Behind the robot's dark visor sit one camera and two eye lamps. One piece should hold them all, so that they line up with the visor's holes. We build 20 robots a year, with one in each.

The datum is the head's floor plate, midway between two M3 threads 40 mm apart. Ahead is positive.

- Camera board: 32 mm square, holes 28 mm apart, back face 34 mm ahead, lens axis 63 mm high. Its plug leaves to the rear, 9 mm below the axis.
- Lamp board: 130 × 24 × 1.6 mm, holes 72 × 14 mm, centred 76 mm high. The lamps are 112 mm apart. Its place front to back is yours.
- Lenses: 24 mm in diameter, in front of the lamps.

The visor's inside is an ellipsoid with half axes of 165 (across), 107 and 110 mm (up), centred 37 mm up and 48 mm behind the datum. Lamp light must not reach the camera. Everything on it weighs less than 50 g.

Stray light is the hard part. Each lamp gets its own tube, 27 mm inside with a 1.5 mm wall, that runs forward and ends 1 mm short of the curved visor. Tubes cut to an ellipsoid, posts on both sides and a foot in one piece suit powder printing, which needs no tool for 20 a year. Black PA12 swallows the light and needs no paint.

The core is a 3 mm wall with its front 16 mm ahead of the datum. Four posts, 18 mm long, carry the camera in front. Shorter ones carry the lamp board behind, where the lamps shine through 8 mm holes. Small screws cut their own threads in the posts. A 20 × 18 mm window lets the camera's plug through.

The lamp board stands 5.4 mm behind the wall. Left open, that gap would let lamp light past the wall and through the window to the camera. So a collar on the wall's back closes it round each lamp, 8 mm inside and 16 mm outside, printed in one with the wall. Collars and posts end in one plane, and the board is screwed down against them. Where the print's scatter leaves a hairline, light has a 4 mm wide rim to cross. I ask the lamp board's designer for lamps that fit in the 8 mm bore, and for no other parts or solder under the collars.

As drawn, the part still leaks light at the 1 mm gap before each tube: light thrown back by lens and visor gets out there, on the camera's side of the wall. The program draws the printed part alone. Before the head is built, the design must add a soft black foam ring on each tube's front end, 27 mm inside, 33 mm outside and 2 mm thick, glued to the tube and squeezed to 1 mm by the visor.

The foot is 56 × 24 mm, and two triangular ribs keep the wall upright, so the camera does not shake when the head stops.

The part in build123d (millimetres):

```python
"""Face carrier. Holds the camera before it and the lamp board (FACE_BOARD) behind; a black tube leads each lamp's light to its lens.

The origin is the centre of the visor's ellipsoid, 37 mm above and 48 mm behind the brief's datum. Ahead is -y, up is +z.
"""

from functools import cache
from build123d import *

HEAD_A = 167
HEAD_B = 109
CROWN_H = 112
CHIN_H = 77
HEAD_WALL = 2
EYE_X = 56
EYE_Z = 39
EYE_TUBE_D = 27
LAMP_HOLE_D = 8
LAMP_COLLAR_D = 16
CAMERA_Z = 26
CHIN_ARC, CHIN_CONE_R, CHIN_CONE_Z, CHIN_SLOPE = 32, 116, -72, 10
HEAD_PLATE_Z = -40
CARRIER_Y, CARRIER_T, CARRIER_W, CARRIER_FOOT, CARRIER_SCREW = -64, 3, 56, 24, (20, -48)
CAMERA_Y = -82
CAMERA_PITCH = 28
CLEAR = {2: 2.4, 3: 3.4, 4: 4.5, 5: 5.5, 6: 6.6, 8: 9}
SHEET_T = 3
PCB_T = 1.6
FACE_BOARD_HOLES = (72, 14)
FACE_BOARD_Y = -54
CUT, KEEP = Mode.SUBTRACT, Mode.INTERSECT


def rod(d, z0, z1, mode=Mode.ADD):
    with Locations((0, 0, (z0 + z1) / 2)):
        return Cylinder(d / 2, abs(z1 - z0), mode=mode)


def slab(w, h, z0, z1, mode=Mode.ADD):
    with Locations((0, 0, (z0 + z1) / 2)):
        return Box(w, h, abs(z1 - z0), mode=mode)


@cache
def head_body(inset=0):
    with BuildPart() as body:
        with BuildSketch(Plane.XZ):
            with BuildLine():
                dome = EllipticalCenterArc((0, 0), HEAD_A - inset, CROWN_H - inset, start_angle=0, arc_size=90)
                bowl = EllipticalCenterArc((0, 0), HEAD_A - inset, CHIN_H - inset, start_angle=-CHIN_ARC, arc_size=CHIN_ARC)
                cone = PolarLine((0, CHIN_CONE_Z + inset), CHIN_CONE_R, CHIN_SLOPE, length_mode=LengthMode.HORIZONTAL)
                Spline(cone @ 1, bowl @ 0, tangents=(cone % 1, bowl % 0))
                Line(dome @ 1, cone @ 0)
            make_face()
        revolve(axis=Axis.Z)
        scale(by=(1, (HEAD_B - inset) / (HEAD_A - inset), 1))
    return body.part


FORWARD = Plane.XZ.location
CAMERA_AT, FACE_BOARD_AT = Pos(0, CAMERA_Y, CAMERA_Z) * FORWARD, Pos(0, FACE_BOARD_Y, EYE_Z) * FORWARD
HEAD_FLOOR_Z = HEAD_PLATE_Z + SHEET_T
CARRIER_HOLES = [CARRIER_SCREW, (-CARRIER_SCREW[0], CARRIER_SCREW[1])]

plate = Plane.XZ.offset(-CARRIER_Y)
with BuildPart() as carrier:
    with BuildSketch(plate):
        with Locations((EYE_X, EYE_Z), (-EYE_X, EYE_Z)):
            Circle(EYE_TUBE_D / 2 + 1.5)
            Circle(EYE_TUBE_D / 2, mode=CUT)
    extrude(amount=HEAD_B)
    add(head_body(HEAD_WALL + 1), mode=KEEP)
    with BuildSketch(plate):
        with Locations((0, EYE_Z)):
            SlotCenterToCenter(2 * EYE_X, EYE_TUBE_D + 5)
        with Locations((0, (EYE_Z + HEAD_FLOOR_Z) / 2)):
            Rectangle(CARRIER_W, EYE_Z - HEAD_FLOOR_Z)
        with Locations((0, CAMERA_Z - 10)):  # way for the camera's plug
            RectangleRounded(20, 18, 3, mode=CUT)
        with Locations((EYE_X, EYE_Z), (-EYE_X, EYE_Z)):
            Circle(LAMP_HOLE_D / 2, mode=CUT)
    extrude(amount=-CARRIER_T)
    with Locations((0, CARRIER_Y + CARRIER_FOOT / 2)):
        slab(CARRIER_W, CARRIER_FOOT, HEAD_FLOOR_Z, HEAD_FLOOR_Z + CARRIER_T)
    with BuildSketch(Plane.YZ.offset(CARRIER_W / 2 - CARRIER_T), Plane.YZ.offset(-CARRIER_W / 2)):  # ribs
        Polygon((CARRIER_Y, HEAD_FLOOR_Z), (CARRIER_Y + CARRIER_FOOT, HEAD_FLOOR_Z), (CARRIER_Y, CAMERA_Z), align=None)
    extrude(amount=CARRIER_T)
    with Locations(CAMERA_AT), GridLocations(CAMERA_PITCH, CAMERA_PITCH, 2, 2):
        rod(6, CAMERA_Y - CARRIER_Y, 0)
        rod(1.7, -8, 0, CUT)
    with Locations(FACE_BOARD_AT), GridLocations(*FACE_BOARD_HOLES, 2, 2):
        rod(7, PCB_T, FACE_BOARD_Y - CARRIER_Y)
        rod(2.3, 0, 10, CUT)
    with Locations(FACE_BOARD_AT), GridLocations(2 * EYE_X, 0, 2, 1):  # collars close the gap between wall and board round each lamp
        rod(LAMP_COLLAR_D, PCB_T, FACE_BOARD_Y - CARRIER_Y)
        rod(LAMP_HOLE_D, 0, 10, CUT)
    with Locations(CARRIER_HOLES):
        rod(CLEAR[3], HEAD_FLOOR_Z, HEAD_FLOOR_Z + CARRIER_T, CUT)

result = carrier.part
```
